An operator presses this button on top of a robot's wrist. It works a small switch on a circuit board well below.

Depths are measured from the top face:
- It sits in a plastic ring: recess Ø37 down to 1.5, then a Ø35 lip from 1.5 to 3.5, then Ø36.5 below.
- The switch's plunger is on the axis, its top at 16.3, and needs 4 N. It must not be touched at rest.
- The button must be flush, be found by a gloved finger, and return by itself.
- It goes in from above by hand, with no glue or screws, and keeps out splashes to IP54.
- 600 a year.

One piece of silicone can be key, spring and seal, so there is nothing to assemble. It is pressed in a mould.

The top is a 1.5 mm skin, Ø36.9, flush in the recess. A 0.6 mm deep groove round the Ø22 key thins the skin to 0.9, so the key moves and the rim stays still. The groove also lets a finger feel the key's edge.

Underneath, a skirt passes the Ø35 lip. It is 35.2 there, a slight squeeze that seals, and below the lip a Ø36 barb catches 0.5 mm all round. The barb's lower edge is sloped, so the button pushes in by hand and resists coming out.

A stem on the axis reaches down to 15.9, which leaves 0.4 mm above the plunger at rest. It tapers from 12 mm to 3.5, which is easy to draw from the mould and stiff enough to push straight. In silicone of 60 Shore A, with a modulus of about 3.6 MPa, these 14.4 mm of stem, held only by the soft skin and by friction on the plunger, would buckle at about 3.7 N with a 6 mm root, and the switch needs 4 N. With the 12 mm root the stem bears about 15 N.

The model, in FreeCAD:

```python
"""Top button. A key in a thin diaphragm; its skirt snaps under the plastic ring's lip, and its stem reaches down to the switch on the circuit board."""

import FreeCAD as App
import Part
from FreeCAD import Vector

NUT_LENGTH = 4.5
HUB_COLLAR = 3
CUP_PILOT = 1.5
PLATE = 4.5
BOARD = 1.6

# Joint size 14
front, roller, cup = 67.5, (30, 55, 10), 23.5
bulkhead, stack, coils, pillar = 9.5, 14, 4, 31

# Stations: z runs from the output to the lid, and the side port lies along +x at z = 0.
z_roller = -front + NUT_LENGTH
z_collar = z_roller + roller[2]
z_cup = z_collar + HUB_COLLAR - CUP_PILOT
z_wall = z_cup + cup
z_back = z_wall + bulkhead
z_stack = z_back + 1 + coils
z_ledge = z_stack + stack + 6
z_plate = z_ledge + PLATE
z_land = z_plate + pillar

CAP_TOP = 62
BUTTON_D = 37
BUTTON_KEY = 22
BUTTON_WALL = 1.5
KEY_GAP, KEY_SQUEEZE, BARB, GUIDE_LIP = 0.4, 0.2, 0.5, 2
SWITCH_ROOM = 2.1 + KEY_GAP
BUTTON_STEM = CAP_TOP - z_land - BOARD - SWITCH_ROOM


def outline(*corners):
    """Half section through corners (diameter, z)."""
    points = [Vector(d / 2, 0, z) for d, z in corners]
    return Part.Face(Part.makePolygon(points + [points[0]]))


rim, lip, z_barb = BUTTON_D - 0.1, BUTTON_D - 2, -BUTTON_WALL - GUIDE_LIP
half = outline((0, -BUTTON_STEM), (3.5, -BUTTON_STEM), (12, -BUTTON_WALL), (lip - 5, -BUTTON_WALL), (lip - 4, z_barb - 2),  # wide root, against buckling
               (lip - 0.5, z_barb - 2), (lip + 2 * BARB, z_barb - 0.5), (lip + 2 * BARB, z_barb), (lip + KEY_SQUEEZE, z_barb),
               (lip + KEY_SQUEEZE, -BUTTON_WALL), (rim, -BUTTON_WALL), (rim, 0), (BUTTON_KEY + 4, 0),
               (BUTTON_KEY + 3, -0.6), (BUTTON_KEY + 1, -0.6), (BUTTON_KEY, 0), (0, 0))

result = half.revolve(Vector(0, 0, 0), Vector(0, 0, 1), 360)
Part.show(result)
```
